A driver can ride on the truck's folding platform. Design the panel that he stands on; a rubber mat and a switch mat are glued on top.

Datum is the middle of the hinge axis, with lengths running outward along the platform.
- pan below: 500 mm wide, from 57 to 447 mm; corner radii 30 mm at the hinge end and 80 mm at the outer end; its rim lies 0.4 mm below the panel
- four ribs, 10 mm thick, at ±25 and ±172 mm from the middle; the outer two have M5 threads at 127 and 357 mm
- hinge parts: fixed to the truck, up to 199 mm either side of the middle and 74 mm from the axis
- switch mat's lead: a 10 mm outlet, 140 mm to one side, at 162 mm

The rider weighs 1,200 N. Wet shoes; 60 a year.

As the rider steps on, one foot can put all 1,200 N between two ribs, over a free span of 137 mm. Under a 250 mm shoe along the ribs, a 3 mm plate sees 1,200 × 137 / 4 / 375 = 110 MPa, safe in S235 even without counting the plate around it. So a flat 3 mm panel is enough. It is laser-cut and powder coated against wet shoes.

The outline follows the pan, so no edge stands out. The panel rests on the ribs; if someone steps on its outer edge, it bends 0.4 mm and finds the pan's rim.

At the hinge end a notch reaches 202 mm to each side and 82 mm from the axis, which keeps the panel clear of the hinge parts as it folds. Four 5.5 mm holes take the M5 screws into the outer ribs, and a 14 mm hole passes the switch mat's lead.

The part in build123d (millimetres):

```python
"""Platform deck, drawn folded up: z runs outward along the platform, with the hinge axis at z = 243, and the rider stands on the +y face."""

import math
from build123d import *

CUT = Mode.SUBTRACT


def grid(xs, ys):
    return [(x, y) for x in xs for y in ys]


PLATFORM_HALF, PLATFORM_FROM, PLATFORM_TO, PLATFORM_R = 250, 300, 690, 80
DECK_T = 3
PLATFORM_NOTCH = (202, 325)  # x, z
RIB_XS = (172, 25, -25, -172)
DECK_SCREWS = grid((RIB_XS[0], RIB_XS[3]), (370, 600))  # x, z
RIDER_LEAD = (140, 405)


def rounded_path(points, closed=False):
    """Lines through (point, radius) pairs, with an arc of that radius in each corner."""
    spots, stops = [Vector(p) for p, _ in points], []
    for k, (spot, (_, radius)) in enumerate(zip(spots, points)):
        if not radius:
            stops.append((spot, None, spot))
            continue
        back, on = (spots[k - 1] - spot).normalized(), (spots[(k + 1) % len(spots)] - spot).normalized()
        half = math.radians(back.get_angle(on)) / 2
        reach = radius / math.tan(half)
        stops.append((spot + back * reach, spot + (back + on).normalized() * (radius / math.sin(half) - radius), spot + on * reach))
    edges = []
    for k, (start, middle, end) in enumerate(stops):
        if middle is not None:
            edges.append(Edge.make_three_point_arc(start, middle, end))
        following = stops[(k + 1) % len(stops)][0]
        if (closed or k < len(stops) - 1) and (following - end).length > 1e-6:
            edges.append(Edge.make_line(end, following))
    return Wire(edges)


def facing_up(wire):
    face = Face(wire)
    return face if face.normal_at().Z > 0 else -face


def outline(*corners):
    """A face from corners (x, y) or (x, y, radius)."""
    return facing_up(rounded_path([(c[:2], c[2] if len(c) > 2 else 0) for c in corners], closed=True))


def both_halves(*corners):
    """The corners of a right half, followed by their mirror images."""
    return [*corners, *((-c[0], *c[1:]) for c in reversed(corners) if c[0])]


def rectangle(x0, x1, y0, y1, radius=0):
    return outline((x0, y0, radius), (x1, y0, radius), (x1, y1, radius), (x0, y1, radius))


def shifted(corners, by, closed=True):
    """Corners moved to the left of their run, with their radii made to suit."""
    out = []
    for k, corner in enumerate(corners):
        here = Vector(corner[:2])
        a, b = (here - Vector(corners[k - 1][:2])).normalized(), (Vector(corners[(k + 1) % len(corners)][:2]) - here).normalized()
        if not closed:
            a, b = (b if k == 0 else a), (a if k == len(corners) - 1 else b)
        spot = here + Vector(-a.Y - b.Y, a.X + b.X) * (by / (1 + a.dot(b)))
        out.append((spot.X, spot.Y, max(corner[2] - math.copysign(1, a.cross(b).Z) * by, 1) if len(corner) > 2 and corner[2] else 0))
    return out


def holes(diameter, *centres):
    """Round holes in the sketch that is being built."""
    with Locations(*centres):
        Circle(diameter / 2, mode=CUT)


def platform_plan(inset=0):
    return outline(*shifted(both_halves((PLATFORM_HALF, PLATFORM_FROM, 30), (PLATFORM_HALF, PLATFORM_TO, PLATFORM_R)), inset))


def platform_notch():
    return rectangle(-PLATFORM_NOTCH[0], PLATFORM_NOTCH[0], 0, PLATFORM_NOTCH[1], 3)


with BuildPart() as deck:
    with BuildSketch(Plane.XZ):
        add(platform_plan())
        add(platform_notch(), mode=CUT)
        holes(5.5, *DECK_SCREWS)
        holes(14, RIDER_LEAD)
    extrude(amount=-DECK_T)

result = deck.part
```
